- The sun gear on a motor shaft, driving the first stage of a greased planetary gearbox.
- Shaft: 4 mm, with a flat 1.5 mm from its centre, free for 6.8 mm up to a 6 mm shoulder, which the gear sits against.
- Meshes with three planets of 36 teeth, module 0.5, 20 degree pressure angle, 7 mm wide, on a radius of 13.5 mm from the shaft's axis. The fixed ring has 90 teeth. The stage must reduce 6 : 1.
- The motor is pushed in last, so the gear must find its way between planets that nobody can see.
- 20,000 rpm, either direction. The tool's output is 2.6 N·m after 36 : 1 in all.
- 60,000 a year.

The ratio fixes the teeth: 1 + 90/18 = 6, so 18. That is also just enough to avoid undercut at 20 degrees. The load is light: 2.6/36 = 0.072 N·m, or 16 N at the 4.5 mm pitch radius, shared by three planets. Wear is the real question. Against a carrier turning at a sixth of its speed, each tooth meets a planet some 830 times a second.

So I take 16MnCr5, turned from bar, hobbed and case hardened, for a hard flank on a tough core. The wall between tooth root and bore is about 1.8 mm.

The bore is 4.05 mm with a broached flat. The flat carries the torque, and the 0.05 mm leaves a film for retaining compound. The teeth are 7 mm wide like the planets', so they stand 0.2 mm past the shaft's tip, and are thinned by 0.06 mm for backlash. A 0.4 mm, 45 degree chamfer on the leading end helps to centre the gear among the planets. It can't line the teeth up: their blunt ends still overlap the planets' by over 0.5 mm, so the shaft must be turned slowly by hand as the motor is pushed in.

The model, in CadQuery:

```python
"""Pinion."""

from math import acos, cos, degrees, pi, radians, sin, sqrt, tan
import cadquery as cq

MODULE = 0.5
SUN = 18
BACKLASH = 0.06
PLANET_W = 7
PINION_BORE = 4.05
PINION_LEAD = 0.4


def polar(r, angle):
    return r * cos(radians(angle)), r * sin(radians(angle))


def teeth(count, tip=1.0, root=1.25, thin=BACKLASH):
    """An involute outline with a tooth on +X; tip and root in modules."""
    pitch, angle = MODULE * count / 2, radians(20)
    base, top, low = pitch * cos(angle), pitch + tip * MODULE, pitch - root * MODULE
    middle = (2 * base + top) / 3

    def spot(r, tooth, hand):
        roll = acos(min(base / r, 1))
        return polar(r, tooth + hand * degrees((pi * MODULE / 2 - thin) / (2 * pitch) + tan(angle) - angle - tan(roll) + roll))

    outline = cq.Workplane("XY").moveTo(*spot(low, 0, -1))
    for k in range(count):
        tooth = 360 * k / count
        if k > 0:
            outline = outline.lineTo(*spot(low, tooth, -1))
        outline = (
            outline.lineTo(*spot(base, tooth, -1))
            .threePointArc(spot(middle, tooth, -1), spot(top, tooth, -1))
            .lineTo(*spot(top, tooth, 1))
            .threePointArc(spot(middle, tooth, 1), spot(base, tooth, 1))
            .lineTo(*spot(low, tooth, 1))
        )
    return outline.close()


def shaft_end(d):
    flat = d / 2 - 0.5
    half = sqrt((d / 2) ** 2 - flat**2)
    return cq.Workplane("XY").moveTo(flat, -half).threePointArc((-d / 2, 0), (flat, half)).close()


lead_radius = MODULE * (SUN + 2) / 2 - PINION_LEAD

pinion = (
    teeth(SUN)
    .extrude(PLANET_W)
    .cut(shaft_end(PINION_BORE).extrude(PLANET_W))
    .intersect(cq.Workplane(obj=cq.Solid.makeCone(lead_radius, lead_radius + PLANET_W, PLANET_W)))  # leads it into mesh
)

result = pinion
```
